A drone's six arm roots are closed from above by this plate, which also carries the flight controller. Measure from the plate's centre, with the first arm along x and the others every 60°.

- Each arm offers a flat seat with M2.5 threads at 67.5 mm on its centre line, and at 97.5 mm, 15 mm either side.
- The seat ends at a step 101.4 mm out and 1.6 mm high. A notch 7.3 mm wide runs on to 104.7 mm.
- Each arm pushes inward with 76 N.
- Flight controller: 45 mm square pattern, M3.
- Electronics below must be reachable by hand, and their leads must come up.
- Eight M2.5 cap screws on the floor below, at x = ±23 and ±37 mm, y = ±50 mm, must take a 2 mm hex key with this plate fitted.
- Straps 20 mm wide.
- Outdoors; 10,000 needed yearly.

The step in the arms is 1.6 mm high, so a 1.6 mm FR4 sheet ends flush with them. A board house drills and routes it.

Six lobes, 36.6 mm wide, end 101 mm out, 0.4 mm short of the step. A tab 6.5 mm wide enters each notch with 0.4 mm of play on each side. Its root corners have 0.8 mm radii for the router.

Each lobe has a tapered window. At its wide end two strips, 5.3 mm each, carry the push: 76 / (2 × 5.3 × 1.6) = 4.5 MPa, so the window costs no needed strength.

A 35 × 51 mm opening gives access to the electronics, but the controller sits over it and must be unscrewed first. Four slanted windows pass leads. Slots 31 × 5.5 mm take the straps. Holes of 3.6 mm stand over the floor's screws for the key. Holes of 3.2 mm on a 31.8 mm radius take the controller, and spare 2.7 mm holes other fittings.

CAD program (CadQuery, mm):

```python
"""Top plate."""

from math import atan2, cos, degrees, hypot, radians
import cadquery as cq

ARMS = 6
PLATE_T = 1.6
LOBE_END = 101
SIDES = (1, -1)
M25, M3 = 2.5, 3
CLEAR = {M25: 2.7, M3: 3.2}
SCREW_CIRCLE = 97.5
INNER_SCREW = 67.5
TOP_SCREW_Y = 15
TOP_SCREWS = [(INNER_SCREW, 0), *[(SCREW_CIRCLE, s * TOP_SCREW_Y) for s in SIDES]]
TOP_WAIST, TOP_LOBE_HALF, TOP_BLEND, LOBE_CORNER = 73.5, 18.3, 32, 1.5
TAB_W, TAB_L, TAB_CORNER, ROUTER_R = 6.5, 3.3, 1.2, 0.8
TOP_WINDOW = (35, 51, 1.5)
TOP_LOBE_WINDOW = (72, 93.5, 2.5, 13, 2.5)
TOP_SLOT = (31, 5.5)
TOP_SLOTS_X, TOP_SLOTS_Y = (25.5, 42.5, 57.5), (-42.5, 42.5, 60.5)
CABLE_WINDOW, CABLE_WINDOW_AT, CABLE_WINDOW_TURN = (11.5, 24, 1.5), (48, 36), 33
CONTROLLER_SQUARE = 45  # flight controller, 45 x 45 pattern
CONTROLLER_CIRCLE = CONTROLLER_SQUARE / 2 / cos(radians(45))
SPARE_CIRCLE, SPARE_ROW_Y, SPARE_ROW_PITCH, ACCESS_D = 50, 52, 10, 3.6
RAYS = 8
RAIL_PITCH = 60
HANGER_Y = 50
HANGER_PITCH = 14
HANGERS = [(i * RAIL_PITCH / 2, j * HANGER_Y) for j in (-1, 1) for i in SIDES]
HANGER_HOLES = [(x + s * HANGER_PITCH / 2, y) for x, y in HANGERS for s in SIDES]


def reach(edge):
    """Distance of an upright edge from the plate's axis."""
    c = edge.Center()
    return hypot(c.x, c.y)


def rounded_block(length, width, corner):
    return (
        cq.Workplane("XY")
        .box(length, width, PLATE_T, centered=(True, True, False))
        .edges("|Z")
        .fillet(corner)
    )


def tapered_window(start, end, narrow, wide, corner):
    return (
        cq.Workplane("XY")
        .polyline([(start, -narrow), (end, -wide), (end, wide), (start, narrow)])
        .close()
        .extrude(PLATE_T)
        .edges("|Z")
        .fillet(corner)
    )


def star_outline(waist, half, blend):
    """Six square-ended lobes on a hexagon, blended into its flats."""
    star = (
        cq.Workplane("XY")
        .polygon(ARMS, 2 * waist / cos(radians(180 / ARMS)))
        .extrude(PLATE_T)
        .polarArray(LOBE_END / 2, 0, 360, ARMS)
        .box(LOBE_END, 2 * half, PLATE_T, centered=(True, True, False))
    )
    star = star.edges("|Z").filter(lambda e: reach(e) < LOBE_END).fillet(blend)
    return star.edges("|Z").filter(lambda e: reach(e) > LOBE_END).fillet(LOBE_CORNER)


plate = star_outline(TOP_WAIST, TOP_LOBE_HALF, TOP_BLEND)
lobe_window = tapered_window(*TOP_LOBE_WINDOW).val()
tab = rounded_block(2 * TAB_L, TAB_W, TAB_CORNER).val()
tab_root = hypot(LOBE_END, TAB_W / 2)
plate = (
    plate.polarArray(LOBE_END, 0, 360, ARMS)
    .eachpoint(lambda loc: tab.moved(loc), True, combine=True)
    .edges("|Z")
    .filter(lambda e: abs(reach(e) - tab_root) < 0.01)
    .fillet(ROUTER_R)
)
plate = (
    plate.polarArray(0, 0, 360, ARMS)
    .eachpoint(lambda loc: lobe_window.moved(loc), True, combine="cut")
    .cut(rounded_block(*TOP_WINDOW))
    .pushPoints([(s * x, 0) for x in TOP_SLOTS_X for s in SIDES])
    .slot2D(*TOP_SLOT, angle=90)
    .cutThruAll()
    .pushPoints([(0, y) for y in TOP_SLOTS_Y])
    .slot2D(*TOP_SLOT)
    .cutThruAll()
)
for i, j in [(i, j) for i in SIDES for j in SIDES]:
    plate = plate.cut(
        rounded_block(*CABLE_WINDOW)
        .rotate((0, 0, 0), (0, 0, 1), i * j * CABLE_WINDOW_TURN)
        .translate((i * CABLE_WINDOW_AT[0], j * CABLE_WINDOW_AT[1], 0))
    )

for x, y in TOP_SCREWS:
    plate = (
        plate.polarArray(hypot(x, y), degrees(atan2(y, x)), 360, ARMS)
        .circle(CLEAR[M25] / 2)
        .cutThruAll()
    )
# Holes for the flight controller, the satellite receiver's mast and other fittings
plate = plate.polarArray(CONTROLLER_CIRCLE, 0, 360, RAYS).circle(CLEAR[M3] / 2).cutThruAll()
for start in (-45, 135):
    plate = plate.polarArray(SPARE_CIRCLE, start, 90, 3).circle(CLEAR[M25] / 2).cutThruAll()
plate = (
    plate.rarray(SPARE_ROW_PITCH, 2 * SPARE_ROW_Y, 3, 2)
    .circle(CLEAR[M25] / 2)
    .cutThruAll()
    # Over the floor's eight screws, for the key, and a spare hole midway between each two
    .pushPoints(HANGERS + HANGER_HOLES)
    .circle(ACCESS_D / 2)
    .cutThruAll()
)

result = plate
```
